- Eight of these space a robot's top plate above its deck and carry everything that stands on it.
- The plates are steel and parallel. From the deck's top face to the top plate's underside is 64.53 mm.
- An M8 countersunk screw passes down through the top plate and this part into a tapped hole in the deck. Its axis is the datum.
- Working load: about 400 N along the axis, from the weight above and a 200 N push at the robot's top. The screw's clamping force, about 15 kN, comes on top.
- Room: 30 mm in diameter round the axis, because of cable holes and electrical units.
- All eight must match in length, or the top plate is pulled out of flat.
- Dry, indoors, inside a cover.
- Needed: 480 a year.

The screw's clamping force governs here: 15 kN against 0.4 kN of working load. A plain sleeve carries it.

I turn it from 6061-T6 bar to 24 mm outside, with a 9 mm through hole for the M8 screw. The ring has an area of 389 mm², so clamping gives about 39 MPa, low for this alloy. The 24 mm ends also give each plate a broad seat and stay inside the 30 mm room.

Length is the size that matters. Both ends are faced to 64.53 mm, square to the bore, so that the set holds the top plate flat. A thread in each end would need two screws per post; the through hole lets one screw clamp plate, post and deck together.

The outer edges have a 0.4 mm chamfer. Bare aluminium is enough in this dry place.

The part in CadQuery (millimetres):

```python
"""Post."""

import cadquery as cq

CLEAR = {2.5: 2.9, 3: 3.4, 4: 4.5, 5: 5.5, 6: 6.6, 8: 9.0}
BREAK = 0.4  # lead-in chamfer of turned pieces
BASE_TOP = 185
PLATE_T = 7.94
DECK_T = 9.53
DECK_Z = 103
DECK_TOP, LID_Z = DECK_Z + DECK_T, BASE_TOP - PLATE_T
POST_D = 25.4

top = LID_Z - DECK_TOP

post = (
    cq.Workplane("XY")
    .circle((POST_D - 1.4) / 2)
    .extrude(top)
    .edges("%CIRCLE")
    .chamfer(BREAK)
    .faces(">Z")
    .workplane(origin=(0, 0, top))
    .hole(CLEAR[8])
)

result = post
```
